Shots into the goal of a table football game must go down into a trough, not bounce back into play. Please design the deflector that sees to it.

The ball is 40 mm and 8 g, at up to 3 m/s. Datum is the back face of the end wall at the top of the pitch board. The goal mouth reaches 61 mm up. The playing floor is 1 mm above the board and runs on for 9 mm behind that face, then stops over the trough. The box around the goal is 3 mm ABS, open at the top, 204 mm wide and 74 mm deep inside. The end wall is ABS as well and is flat above the mouth. We need 200 a year.

The ball should meet a surface that faces down, and only once it has left the floor. A plate raked 30° does both. Its underside starts 62 mm up, just above the mouth, and falls to 22 mm at a depth of 69 mm. A ball rolling in touches it when its centre is 31 mm behind the wall, already 22 mm past the end of the floor, so the rebound sends it down.

The plate is 3 mm ABS like its neighbours, so solvent cement joins them. An 18 mm lip is bent up to lie against the end wall above the mouth, and the sides of the plate bond to the box. The width of 203.8 mm leaves 0.1 mm a side, close enough for cement to bridge. At the rear it stops 3.5 mm short of the box. It is a rectangle from the router with one hot bend; a laser would melt the edges that are cemented, and ABS gives off toxic fumes under it.

The part in FreeCAD (millimetres):

```python
"""Goal roof. y = 0 is the back face of the end wall; z = 0 is 62 mm above the top of the pitch board."""

import math
import FreeCAD as App
import Part
from FreeCAD import Vector

WALL_T = 3
GOAL_W = 200
GOAL_DEPTH = 77
GOAL_RAKE = 30

run = GOAL_DEPTH - WALL_T - 5
rake = math.radians(GOAL_RAKE)
half_w = GOAL_W / 2 + 1.9

# The bend: inside radius WALL_T, outside radius twice that, about one centre
outer_r = 2 * WALL_T
inner_r = WALL_T
bend = math.pi / 2 - rake
centre = Vector(-half_w, outer_r, outer_r * math.tan(bend / 2))


def on_bend(radius, angle):
    """Point on the bend, at an angle from where it leaves the upright flange."""
    a = math.pi + angle
    return centre + Vector(0, radius * math.cos(a), radius * math.sin(a))


outer = [on_bend(outer_r, a) for a in (0, bend / 2, bend)]
inner = [on_bend(inner_r, a) for a in (0, bend / 2, bend)]

top_outer = Vector(-half_w, 0, 18)
top_inner = Vector(-half_w, WALL_T, 18)
end_outer = Vector(-half_w, run, -run * math.tan(rake))
end_inner = end_outer + Vector(0, WALL_T * math.sin(rake), WALL_T * math.cos(rake))

section = Part.Wire([
    Part.LineSegment(top_outer, outer[0]).toShape(),
    Part.Arc(*outer).toShape(),
    Part.LineSegment(outer[2], end_outer).toShape(),
    Part.LineSegment(end_outer, end_inner).toShape(),
    Part.LineSegment(end_inner, inner[2]).toShape(),
    Part.Arc(inner[2], inner[1], inner[0]).toShape(),
    Part.LineSegment(inner[0], top_inner).toShape(),
    Part.LineSegment(top_inner, top_outer).toShape(),
])
roof = Part.Face(section).extrude(Vector(2 * half_w, 0, 0))

result = roof
Part.show(result)
```
